Rear half of a toy robot's torso, carrying cells and sound; 100,000 a year. Datum: shoulder axis at mid-width; x left, y back from the parting plane, z up; mm.
- Front half: six bosses 4.5 across, tips at (±11.5, −3, −58), (±34, −5, −29), (±20, −8, 1.5); screws 2.3 × 8, driven from behind.
- Three cells 11.6 × 5.4 in a row along x at z −43; contacts need 7 more.
- Flush door 2 thick, 16 high, x −17.5 to 20.5; M2 screw at x 16.6. Opening it must need a tool.
- Speaker 28 × 5 at x 0, z −12. Button 7 across at x −20, z −19.
- Board face at y 9.5, holes at x ±20.5, z −29.5.
- Arm stubs 19 across; flanges 24 across, x ±29.2 to ±31, with flats 9.7 above and 11.6 below the axis.
- Neck 16 across; flange 20.4, z 8.4 to 10.2, on a rubber ring. Its lug, 4 wide, reaches 13.2 back from the axis and must stop it at ±45°.
- Pelvis bosses 4.5 across at x ±19, z −69.7. Its top wall, at z −64, has a notch 20.2 wide, back to y 8.1, for a key at the waist.

Almost everything here sits on or behind one wall, so I make the half a single ABS injection moulding, 1.3 mm thick and drawn straight back. A flat pack at y 22.5 gives cells and speaker their depth.

The cell well is 23.6 × 11.8 mm: 16.2 mm of cells leaves 7.4 mm for the contacts. A cell put in backwards is charged by the other two and can leak, so the well's floor carries the marks that a toy with replaceable cells must have: three cells at half size, each with its + toward the x −11.8 end and its − toward the x 11.8 end, and "LR44 1.5 V". All are sunk 0.3 mm, which clears the cells and leaves 1 mm of floor. The signs stand above the contacts and the letters below them, where the contacts can't hide them. The door lies in a rebate 2 mm deep, so no edge can be gripped. Its tab goes under the wall, where the mould's core can reach, so no slide is needed. The M2 screw runs in a brass insert, 3 mm across, set hot into a bore of 2.7 mm.

Nineteen holes of 2.8 mm let the sound out, and a ring with a 28.2 mm seat centres the speaker. Two bosses carry the board. Ribbed slots trap the flanges of neck and arm stubs when the front closes. Six tubes with 5 mm wells take the screws' heads. Two eyes at the waist thread onto the pelvis's bosses.

The part in build123d (millimetres):

```python
"""Torso back: a flat pack with sound holes, the button's hole, and the cell well under the door's rebate."""

import math
from functools import cache, partial
from build123d import *

SIDE, FACE, PLAN = Plane.YZ, Plane.XZ, Plane.XY  # h runs to the figure's left, forward, and up
FAR = 150  # beyond every piece
WALL = 1.3
RIB = 1.1
DRAFT = 1
BORE_DRAFT = 0.7
PLAY, CAGE_PLAY = 0.3, 0.15  # on the diameter of what turns, and on each side of a trapped flange
RING_GAP = 1.2
PILOT_D = 1.8
CLEAR_D = 2.6
BOSS_D = 4.6
WELL_D = 5
TUBE_D = 7.4
BOSS_SPIGOT, SCREW_SEAT = 1, 2.5  # both from where the halves meet
BARREL_D, BARREL_L = 19, 19
FLANGE_T, FLANGE_TOP = 1.8, 9.7
SHOULDER_FLANGE = (24, 11.6, 1.8)
HIP_Z = 152
ARM_X = 62
SHOULDER_Z = 236
NECK_Z = 250
NECK_RANGE = (-45, 45)
PELVIS_LEVELS = [(0, [(27.3, 20), (27.3, 0), (22, -13), (9, -15)]), (11, [(27, 19.7), (27, 0.2), (20.5, -12.5), (8.8, -14.7)]),
                 (16.5, [(24.5, 19.5), (22.5, 6), (14, -11.5), (8, -14)]), (19.5, [(19, 17), (17, 9), (10.5, -9), (6, -11)])]
WAIST_EAR, WAIST_EAR_D, WAIST_EAR_H = (19, 14.3), 7.4, 4  # two eyes of the torso, threaded on the bosses of the upper screws and clamped by them
PELVIS_SCREWS = [*[(s * WAIST_EAR[0], WAIST_EAR[1], -WAIST_EAR_H) for s in (-1, 1)], (0, -3, 12)]
TORSO_TOP, WAIST_Z = 12, HIP_Z + PELVIS_LEVELS[0][1][0][1] - SHOULDER_Z
TORSO_ROWS = [(WAIST_Z, 20.5, 14, 15.5, 2.6), (-58, 23, 15, 16.5, 2.6), (-50, 28, 16.5, 18, 2.7), (-40, 35, 18, 21, 2.7), (-30, 41.6, 19, 25, 2.6),
              (-19, 44.6, 19.5, 27, 2.6), (-8, 43, 19.5, 26, 2.6), (2, 38.8, 18.5, 22.5, 2.8), (8, 35.8, 17, 18.5, 3), (TORSO_TOP, 33.5, 15.5, 16, 3.2)]
WAIST_KEY, WAIST_KEY_DEPTH = [(10, 1), (10, -1.7), (14, -1.7), (14, -3.7)], 8
TORSO_SCREWS = [(s * u, v, h) for s in (-1, 1) for u, v, h in [(11.5, -58, 4), (34, -29, 6), (20, 1.5, 9)]]
BACK_FACE = -22.5
BACKPACK = [(-8, [(24.5, 7.5), (29, -2), (29, -34), (20.5, -54.5)]), (BACK_FACE, [(23.8, 6.5), (28, -2.2), (28, -33.8), (19.8, -53.5)])]
NECK_D = 16
NECK_FLANGE_Z = -5.6
NECK_LUG = (2, 13.2)
CELL_D, CELL_H, CELLS = 11.6, 5.4, 3  # LR44
CELL_Z, CELL_AXIS_H, CELL_WELL_L = -43, -14.5, 23.6
CONTACT_TAIL_W = 3
CELL_MARK_DEPTH = 0.3
CELL_PLUS = [(0.2, 0.8), (0.2, 0.2), (0.8, 0.2), (0.8, -0.2), (0.2, -0.2), (0.2, -0.8)]
FOUR = [(0, 2), (0.4, 2), (0.4, 1.1), (0.8, 1.1), (0.8, 2), (1.2, 2), (1.2, 0), (0.8, 0), (0.8, 0.7), (0, 0.7)]
CELL_TYPE = [(-6.2, [(0, 2), (0.4, 2), (0.4, 0.4), (1.2, 0.4), (1.2, 0), (0, 0)]),
             (-4.6, [(0, 0), (0, 2), (1.4, 2), (1.4, 1), (1.15, 0.8), (1.45, 0), (1, 0), (0.65, 0.9), (0.65, 1.2), (1, 1.2), (1, 1.6), (0.4, 1.6), (0.4, 0)]),
             (-2.8, FOUR), (-1.2, FOUR), (1.2, [(0, 0), (0.4, 0), (0.4, 2), (0, 2)]), (2, [(0, 0), (0.4, 0), (0.4, 0.4), (0, 0.4)]),
             (2.8, [(1.2, 2), (0, 2), (0, 0.8), (0.8, 0.8), (0.8, 0.4), (0, 0.4), (0, 0), (1.2, 0), (1.2, 1.2), (0.4, 1.2), (0.4, 1.6), (1.2, 1.6)]),
             (4.8, [(0, 2), (0.4, 2), (0.7, 0.8), (1, 2), (1.4, 2), (0.9, 0), (0.5, 0)])]  # LR44 1.5 V: where each letter starts, and its outline
DOOR = [(-17.5, CELL_Z - 8), (14.5, CELL_Z - 8), (20.5, CELL_Z - 3.5), (20.5, CELL_Z + 3.5), (14.5, CELL_Z + 8), (-17.5, CELL_Z + 8)]
DOOR_T = 2
DOOR_GAP = 0.2
DOOR_TAB_W = 9
DOOR_TAB_L = 2.5
DOOR_SCREW, DOOR_SCREW_SEAT, DOOR_BOSS_D, DOOR_FLOOR = (16.6, CELL_Z), BACK_FACE + 1.8, 6.6, 1.2
SCREW_WAIST_L = 5
RETAINER_D = 4
INSERT_D = 3
INSERT_HOLE_D, INSERT_HOLE_L = 2.7, 5  # as moulded, at its mouth; the insert is set hot, and its knurl melts into the wall
INSERT_H = DOOR_SCREW_SEAT + SCREW_WAIST_L
BOARD_H = -9.5
BOARD_SCREWS = [(-20.5, -29.5), (20.5, -29.5)]
BUTTON_AT = (-20, -19)
BUTTON_D = 7
SPEAKER_AT, SPEAKER_SEAT = (0, -12), BACK_FACE + WALL + 1
SPEAKER_D = 28
SPEAKER_RIM = 2
SOUND_HOLE_D, SOUND_RINGS = 2.8, [(0, 1), (4.8, 6), (9.6, 12)]
SHOULDER_FACE = 12


def tan(angle):
    return math.tan(math.radians(angle))


def polar(radius, angle, u=0, v=0):
    return u + radius * math.cos(math.radians(angle)), v + radius * math.sin(math.radians(angle))


def flip(corners):
    """The same outline on the other side of the middle."""
    return [(-u, *rest) for u, *rest in corners]


def pair(*outlines):
    return [*outlines, *map(flip, outlines)]


def both(half):
    """A symmetric outline from one half of it."""
    right = [(*corner, 0)[:3] for corner in half]
    left = [(-u, v, right[k - 1][2] if k else 0) for k, (u, v, _) in enumerate(right)][::-1]
    return [c for c in right[:-1] + right[-1:] * bool(right[-1][0])] + left[:-1] + left[-1:] * bool(right[0][0])


def rect(u0, v0, u1, v1):
    return [(u0, v0), (u1, v0), (u1, v1), (u0, v1)]


def outline(corners, inset=0):
    """The face inside corners (u, v, bow), drawn in by inset. bow: how far the side to the next corner arches outward."""
    points, bows = [Vector(c[:2]) for c in corners], [(*c, 0)[2] for c in corners]
    sides = list(zip(points, points[1:] + points[:1]))
    turn = math.copysign(1, sum(a.cross(b).Z for a, b in sides))
    normals = [(b - a).normalized().cross(Vector(0, 0, turn)) for a, b in sides]
    spreads = [2 * turn * math.degrees(math.atan(2 * bow / (b - a).length)) for (a, b), bow in zip(sides, bows)]
    meeting = [(normals[k - 1].rotate(Axis.Z, spreads[k - 1]), normals[k].rotate(Axis.Z, -spreads[k])) for k in range(len(points))]
    moved = [p - (m + n) * (inset / (1 + m.dot(n))) for p, (m, n) in zip(points, meeting)]
    edges = [Edge.make_three_point_arc(p, (a + b) / 2 + n * (bow - inset), q) if bow else Edge.make_line(p, q)
             for p, q, (a, b), n, bow in zip(moved, moved[1:] + moved[:1], sides, normals, bows)]
    return Face(Wire(edges))


def stack(plane, levels, wall=0):
    """A faceted body through outlines (h, corners), from its open side to its top. With wall: the room inside it."""
    way = math.copysign(1, levels[-1][0] - levels[0][0])
    drops = [math.copysign(1, wall)] + [0.6] * (len(levels) - 2) + [1]
    with BuildPart() as body:
        loft([plane.offset(h - way * wall * drop) * outline(corners, wall) for (h, corners), drop in zip(levels, drops)], ruled=True)
    return body.solid()


def pad(plane, corners, h0, h1, draft=DRAFT, inset=0):
    """An outline, true at h0, raised to h1 with draft; a negative draft widens it."""
    with BuildPart() as body:
        if draft:
            loft([plane.offset(h0) * outline(corners, inset), plane.offset(h1) * outline(corners, inset + abs(h1 - h0) * tan(draft))], ruled=True)
        else:
            extrude(plane.offset(h0) * outline(corners, inset), abs(h1 - h0), dir=plane.z_dir * (h1 - h0))
    return body.solid()


def post(plane, at, d, h0, h1, draft=BORE_DRAFT):
    """A round boss or hole, d across at h0."""
    foot = Plane(plane.from_local_coords((*at, h0)), x_dir=plane.x_dir + plane.y_dir * 0.3, z_dir=plane.z_dir * (h1 - h0))
    if draft:
        return Solid.make_cone(d / 2, d / 2 - abs(h1 - h0) * tan(draft), abs(h1 - h0), foot)
    return Solid.make_cylinder(d / 2, abs(h1 - h0), foot)


def mouth(plane, at, d, h, way, size=0.4):
    """The lead-in chamfer of a hole that goes from h along way."""
    return post(plane, at, d + 2 * size, h, h + way * 2 * size, 45)


def even(rows, count):
    """Rows at even steps, on curves that pass through the given ones and never overshoot them."""
    steps = [math.hypot(b[0] - a[0], max(abs(b[1] - a[1]), abs(b[2] - a[2]))) for a, b in zip(rows, rows[1:])]
    rates = [[(v - u) / h for u, v in zip(a, b)] for a, b, h in zip(rows, rows[1:], steps)]
    slopes = [rates[0], *([2 * p * q / (p + q) if p * q > 0 else 0 for p, q in zip(a, b)] for a, b in zip(rates, rates[1:])), rates[-1]]
    out = []
    for i in range(count):
        s, k = i * sum(steps) / (count - 1), 0
        while k < len(steps) - 1 and s > steps[k]:
            s, k = s - steps[k], k + 1
        t, h = s / steps[k], steps[k]
        out.append([(1 + 2 * t) * (1 - t) ** 2 * a + t * (1 - t) ** 2 * h * p + t * t * (3 - 2 * t) * b + t * t * (t - 1) * h * q
                    for a, b, p, q in zip(rows[k], rows[k + 1], slopes[k], slopes[k + 1])])
    return out


def level(parting, z):
    """The height at z of a parting line given as rising points (z, h)."""
    for (z0, h0), (z1, h1) in zip(parting, parting[1:]):
        if z < z1:
            return h0 + (h1 - h0) * max(z - z0, 0) / (z1 - z0)
    return parting[-1][1]


FLAT = ((0, 0),)


def arch(plane, row, base, tilt):
    """One section of a dome: a rounded arch over u0 to u1 whose feet run on below the parting."""
    z, u0, u1, top, fullness = row
    turns = [math.pi * k / 12 for k in range(7)]
    wide, high = [math.cos(t) ** (2 / fullness) for t in turns[:-1]] + [0], [math.sin(t) ** (2 / fullness) for t in turns]
    quarter = [(1, -2 * high[1]), (1, -high[1]), *zip(wide, high)]
    half, rise = (u1 - u0) / 2 * 6 / (5 + wide[1]), (top - base) * 3 / (2 + high[5])
    lean = min(1.5 * tan(DRAFT) * abs(rise), 0.3 * half)
    poles = [plane.from_local_coords(((u0 + u1) / 2 + a * (half - lean * b), z + tilt * abs(rise) * b, base + rise * b)) for a, b in quarter + flip(quarter[-2::-1])]
    curve = Edge.make_bspline(poles, [0] * 3 + list(range(len(poles) - 2)) + [len(poles) - 3] * 3, 3)
    return Wire([curve, Edge.make_line(poles[-1], poles[0])])


@cache
def dome(plane_is_side, rows, side, parting, wall):
    """See form()."""
    fine = even([(z, u0, u1, h1 if side > 0 else h0, n if not isinstance(n, tuple) else n[side > 0]) for z, u0, u1, h0, h1, n in rows], 80)
    low, high, moved = rows[0][0] + wall, rows[-1][0] - wall, []
    for k, (z, u0, u1, top, n) in enumerate(fine):
        a, b = fine[max(k - 3, 0)], fine[min(k + 3, len(fine) - 1)]
        d0, d1, dh = (wall * min(math.hypot(1, (b[i] - a[i]) / (b[0] - a[0])), 3 if wall > 0 else 1.5) for i in (1, 2, 3))
        moved.append([z, u0 + d0, u1 - d1, top - side * dh, n])
    kept = [r for r in moved if low + 0.2 < r[0] < high - 0.2 and r[2] - r[1] > 1.5 and side * (r[3] - level(parting, r[0])) > 0.8]
    if kept[0][0] < low + 2 + abs(wall):
        kept = [[low, *kept[0][1:]], *kept]
    if kept[-1][0] > high - 2 - abs(wall):
        kept.append([high, *kept[-1][1:]])
    count = min(max(round((high - low) / 4), 10), 18)
    sections = [arch(SIDE if plane_is_side else FACE, row, level(parting, row[0]), 1.5 * tan(DRAFT) * (1 - 2 * k / (count - 1)))
                for k, row in enumerate(even(kept if wall else fine, count))]
    return Solid.make_loft(sections)


def form(plane, rows, side, parting=FLAT):
    """The smooth skin of a half shell through rising rows (z, u0, u1, h0, h1, fullness), on one side of its parting.
    A symmetric body has rows (z, half width, back, front, fullness). Fullness 2 is an ellipse and 5 nearly square.
    The result gives the body that lies a given wall inside the skin."""
    rows = [row if len(row) == 6 else (row[0], -row[1], row[1], -row[2], *row[3:]) for row in rows]
    return partial(dome, plane is SIDE, tuple(rows), side, tuple(parting))


def beyond(plane, side, parting=FLAT):
    """All that lies on the other side of a parting line."""
    line = [(-FAR, parting[0][1]), *(parting if len(parting) > 1 else ()), (FAR, parting[-1][1]), (FAR, -side * FAR), (-FAR, -side * FAR)]
    if plane is SIDE:
        return pad(FACE, [(h, z) for z, h in line], -FAR, FAR, 0)
    return pad(SIDE, [(-h, z) for z, h in line], -FAR, FAR, 0)


def cut(*solids):
    add(list(solids), mode=Mode.SUBTRACT)


def within(body, solids):
    around = Solid.make_box(4 * FAR, 4 * FAR, 4 * FAR, Plane((-2 * FAR,) * 3)).cut(body)
    return [piece for solid in solids for piece in solid.cut(around).solids()]


def stand(skin, *solids):
    """Bosses and ribs that run from the parting up into the wall."""
    add(within(skin(WALL / 2), solids))


def socket(plane, at, outer, bore, h, side, reach=30):
    """A boss that is cored down to the wall, for a screw or a pin."""
    end = h + side * reach
    return post(plane, at, outer, h, end, -BORE_DRAFT).cut(post(plane, at, bore, h, end), mouth(plane, at, bore, h, side, 0.3))


def screw_tubes(plane, screws, side):
    """Tubes that take the screws' heads, in the other half."""
    return [post(plane, (u, v), TUBE_D, h, h + side * 40, -DRAFT) for u, v, h in screws]


def screw_holes(plane, screws, side):
    """Well, clearance hole, and the recess for the other half's boss."""
    holes = []
    for u, v, h in screws:
        seat = h + side * SCREW_SEAT
        holes += [post(plane, (u, v), WELL_D, seat, seat + side * 40, -DRAFT), post(plane, (u, v), CLEAR_D, h, seat, 0), post(plane, (u, v), BOSS_D, h + side * BOSS_SPIGOT, h, -5)]
    return holes


def cage(plane, u0, v0, u1, v1, side, h=0, reach=30):
    """Four ribs round a slot that traps a flange, with a lead-in."""
    room = rect(u0, v0, u1, v1)
    ribs = pad(plane, room, h, h + side * reach, -BORE_DRAFT, -RIB - 0.1) - pad(plane, room, h, h + side * reach, BORE_DRAFT, -CAGE_PLAY)
    return ribs - pad(plane, room, h, h + side * 1.2, 25, -CAGE_PLAY - 0.4)


def shifted(corners, du, dv):
    return [(u + du, v + dv, *rest) for u, v, *rest in corners]


def spigot_cages(shoulder, flange_sizes, side):
    """The slots for the flanges of two spigots whose shoulders stand that far from the middle."""
    outer, (_, low, thick) = shoulder - BARREL_L, flange_sizes
    return [cage(FACE, u, -low, u + thick, FLANGE_TOP, side) for u in (outer - thick, -outer)]


def spigot_seats(shoulder):
    return [post(SIDE, (0, 0), BARREL_D + 0.1, s * (shoulder - BARREL_L - 0.5), s * shoulder, 0) for s in (-1, 1)]


def solid_of(levels, side=1, wall=0):
    """A symmetric faceted body on the front or the back, from its half outlines."""
    return stack(FACE, [(side * h, both(half)) for h, half in levels], wall)


@cache
def torso_skin(side, wall):
    skin = form(FACE, TORSO_ROWS, side)(wall)
    return skin if side > 0 else skin + solid_of(BACKPACK, 1, wall)


def torso_rooms(side):
    """The hollow of the waist's key, and the seats of neck and spigots."""
    key = WAIST_KEY[0][0] - WALL
    return [pad(FACE, rect(-key, WAIST_Z + WAIST_KEY[-1][1] + WALL, key, WAIST_Z + 3), 0, side * (WAIST_KEY_DEPTH - WALL)),
            post(PLAN, (0, 0), NECK_D + PLAY, 5, TORSO_TOP + 1, 0), *spigot_seats(ARM_X - SHOULDER_FACE)]


WAIST_EARS = [(u, v + HIP_Z - SHOULDER_Z) for u, v, _ in PELVIS_SCREWS[:2]]


def ear_bores(wall=0):
    """They follow the draft of the pelvis's bosses."""
    return [post(FACE, at, BOSS_D - 0.1 + PLAY + 2 * wall, -WAIST_EAR_H, WAIST_EAR_H, -BORE_DRAFT) for at in WAIST_EARS]


def torso_shell(side):
    """Hollows a torso half, and adds the key and eyes at its waist and the cages for neck and spigots. The neck's lug meets the ends of its cage."""
    skin, z = partial(torso_skin, side), NECK_Z - SHOULDER_Z + NECK_FLANGE_Z
    turn = math.radians(NECK_RANGE[1])
    stop = NECK_LUG[0] * math.cos(turn) + NECK_LUG[1] * math.sin(turn) - CAGE_PLAY
    (u, v), (reach, top) = WAIST_EARS[1], WAIST_KEY[2]
    arm = [(reach - 4, WAIST_Z + top - 0.3), (u, WAIST_Z + top - 0.8), (u, v - 2), (reach, v - 0.5), (reach - 4, WAIST_Z + WAIST_KEY[-1][1] + 0.2)]
    add(pad(FACE, shifted(both(WAIST_KEY), 0, WAIST_Z), 0, side * WAIST_KEY_DEPTH))
    add([*[post(FACE, at, WAIST_EAR_D, 0, side * WAIST_EAR_H) for at in WAIST_EARS], *[pad(FACE, corners, 0, side * (WAIST_EAR_H - 0.3)) for corners in pair(arm)]])
    cut(skin(WALL), *ear_bores())
    cut(beyond(FACE, side))
    stand(skin, cage(FACE, -stop, z - RING_GAP + CAGE_PLAY, stop, z + FLANGE_T - CAGE_PLAY + 0.02, side), *spigot_cages(ARM_X - SHOULDER_FACE, SHOULDER_FLANGE, side))
    cut(*torso_rooms(side))


def cell_well(wall=0):
    half = CELL_D / 2 + 0.1
    return pad(FACE, rect(-CELL_WELL_L / 2, CELL_Z - half, CELL_WELL_L / 2, CELL_Z + half), CELL_AXIS_H + half + wall, BACK_FACE - (not wall) + wall / 2, -DRAFT, -wall)


def cell_marks():
    """Sunk in the well's floor: the cells at half size, each with its - and +, and their type and voltage. Laid out as read from behind, and so flipped."""
    base, marks = CELL_AXIS_H + CELL_D / 2 + 0.1, [shifted(letter, u, -5.6) for u, letter in CELL_TYPE]
    for k in range(CELLS):
        u = (k - (CELLS - 1) / 2) * CELL_H
        marks += [rect(u - CELL_H / 4, -CELL_D / 4, u + CELL_H / 4, CELL_D / 4), rect(u - 1.85, 4.4, u - 0.25, 4.8), shifted(both(CELL_PLUS), u + 1.05, 4.6)]
    return [pad(FACE, shifted(flip(mark), 0, CELL_Z), base - 0.1, base + CELL_MARK_DEPTH, 10) for mark in marks]


def door_rebate(wall=0):
    """The room of the door, of its boss, and of the screw's washer and insert. With wall: the plastic behind them."""
    boss = DOOR_SCREW_SEAT + DOOR_FLOOR + 0.1
    steps = [(DOOR_BOSS_D + 0.5, boss), (RETAINER_D + 0.3, INSERT_H), (INSERT_HOLE_D - 2 * INSERT_HOLE_L * tan(BORE_DRAFT), INSERT_H + INSERT_HOLE_L)]
    out = BACK_FACE + (0.7 if wall else -1)
    return [pad(FACE, DOOR, BACK_FACE + DOOR_T + wall, out, -DRAFT, -DOOR_GAP - wall), *[post(FACE, DOOR_SCREW, max(d + 2 * wall, 2 * INSERT_D * bool(wall)), h + wall, out, -BORE_DRAFT) for d, h in steps]]


def door_slot():
    """Where the door's tab passes under the wall."""
    edge = DOOR[0][0]
    return pad(FACE, rect(edge - DOOR_TAB_L - 0.5, CELL_Z - DOOR_TAB_W / 2 - 0.3, -CELL_WELL_L / 2 - 1.4, CELL_Z + DOOR_TAB_W / 2 + 0.3), BACK_FACE + WALL, CELL_AXIS_H + CELL_D / 2 + 2, -BORE_DRAFT)


skin, inner, floor = partial(torso_skin, -1), BACK_FACE + WALL, CELL_AXIS_H + CELL_D / 2
holes = [polar(radius, 360 * k / count, *SPEAKER_AT) for radius, count in SOUND_RINGS for k in range(count)]
with BuildPart() as half:
    add(skin(0))
    torso_shell(-1)
    stand(skin, *screw_tubes(FACE, TORSO_SCREWS, -1))
    stand(skin, cell_well(1.3), *door_rebate(1.2), pad(FACE, rect(CELL_WELL_L / 2, CELL_Z - 2.4, DOOR_SCREW[0], CELL_Z + 2.4), INSERT_H + INSERT_HOLE_L + 1.2, BACK_FACE, -BORE_DRAFT))
    add([socket(FACE, spot, BOSS_D, PILOT_D, BOARD_H, -1, BOARD_H - inner) for spot in BOARD_SCREWS])
    add(post(FACE, SPEAKER_AT, SPEAKER_D + 2.6, inner, SPEAKER_SEAT + 2, 2 * DRAFT))
    cut(post(FACE, SPEAKER_AT, SPEAKER_D + 0.2, SPEAKER_SEAT, SPEAKER_SEAT + 2, -2 * DRAFT), post(FACE, SPEAKER_AT, SPEAKER_D - 2 * SPEAKER_RIM, inner, SPEAKER_SEAT, -2 * DRAFT))
    cut(cell_well(), *screw_holes(FACE, TORSO_SCREWS, -1), *door_rebate(), door_slot())
    cut(*cell_marks())
    cut(*[post(FACE, hole, SOUND_HOLE_D, inner, BACK_FACE, -3) for hole in holes], post(FACE, BUTTON_AT, BUTTON_D + PLAY, inner, BACK_FACE, -DRAFT),
        *[pad(FACE, gap, floor + 0.2, floor + 2, 0) + pad(FACE, gap, floor - 1, floor + 0.2, 0)
          for gap in pair(rect(CELL_WELL_L / 2 - 1.1, CELL_Z - CONTACT_TAIL_W / 2 - 0.1, CELL_WELL_L / 2, CELL_Z + CONTACT_TAIL_W / 2 + 0.1))])

result = half.part
```
